A knife slides along a bar by hand, and something has to end its travel at each side: 120 pieces a year, two per machine.

Measure from the bar's front face, its top edge and its middle. The bar is 12 mm thick, aluminium, and may be tapped from above. The knife's holder has a shoulder that runs in front of the bar, from 1 to 21 mm out, and from 1 mm below the top edge to 9.5 above it. That shoulder's end must stop 176 mm from the bar's middle, and we want to trim this by a millimetre or so. The slider under the holder sticks out 4 mm further and mustn't be touched; its top is 1.5 mm below the bar's top edge. A guard plate closes the space 189 mm from the middle, and another 24 mm in front of the bar. Both end 2.5 mm above the bar's top edge, so a key can pass over them. The hand draws with about 10 N.

The stop has to stand on the bar's top edge and reach forward over the slider, which makes it an L. I mill it from 6061, 10 mm thick, and anodise it. Its underside is level with the bar's top, so the slider passes 1.5 mm below.

The foot is 10 x 36 mm, with two M3 clearance holes 10 mm apart. The arm reaches 16 mm forward and is 7 mm thick, with a 1.5 mm radius at the root. An M4 thread through it, 10.5 mm out and at half thickness, takes a set screw that meets the shoulder and gives the trim.

The outward trim is 0.9 mm, and the root radius is kept small for its sake. The arm's inner face is 177 mm from the middle, 1 mm behind the shoulder's end, and 1 mm off the bar, where the shoulder's corner passes, the radius stands 1.5 - √(1.5² - 0.5²) = 0.09 mm proud of it. A 2.5 mm radius would stand 2.5 - √(2.5² - 1.5²) = 0.5 mm proud there, and leave only 0.5 mm.

At 10 N the root sees 10 × 10.5 / 82 = 1.3 MPa, so handling sets the thickness. With the thread at half thickness, the same piece turned over fits the other end.

CAD program (build123d, mm):

```python
"""Slider stop. Turned over, it serves the other end of the bar.

x = 0 is the bar's front face, with the foot at +x and the arm at -x; z = 0 is the bar's top edge.
y = 0 is the arm's outer face, 184 mm from the bar's middle, and y runs toward the middle.
"""

from build123d import *

CLEAR = {2: 2.4, 3: 3.4, 4: 4.5, 5: 5.5, 6: 6.6}
ROOT_R = 1.5  # inside corner between foot and arm; a larger one meets the shoulder's corner and cuts the trim short
STOP_L = 36
STOP_W = 10
STOP_T = 10
STOP_ARM = 7
STOP_REACH = 16
STOP_HOLES = [(STOP_W / 2, y) for y in (20, 30)]
STOP_SCREW_OUT = 10.5
UNDER = (Align.CENTER, Align.CENTER, Align.MAX)


def facing(normal, points):
    """Places on a face that looks along the normal."""
    return Locations(*[Plane(origin=Vector(p), z_dir=normal).location for p in points])


def blind(d, depth):
    Cylinder(d / 2, depth, align=UNDER, mode=Mode.SUBTRACT)


with BuildPart() as stop:
    with BuildSketch() as plan:
        Rectangle(STOP_W, STOP_L, align=Align.MIN)
        Rectangle(STOP_REACH, STOP_ARM, align=(Align.MAX, Align.MIN))
        fillet(plan.vertices().sort_by_distance((0, STOP_ARM))[0], ROOT_R)
    extrude(amount=STOP_T)
    with Locations(*STOP_HOLES):
        Hole(CLEAR[3] / 2)
    with facing((0, -1, 0), [(-STOP_SCREW_OUT, 0, STOP_T / 2)]):
        blind(4, STOP_ARM)

result = stop.part
```
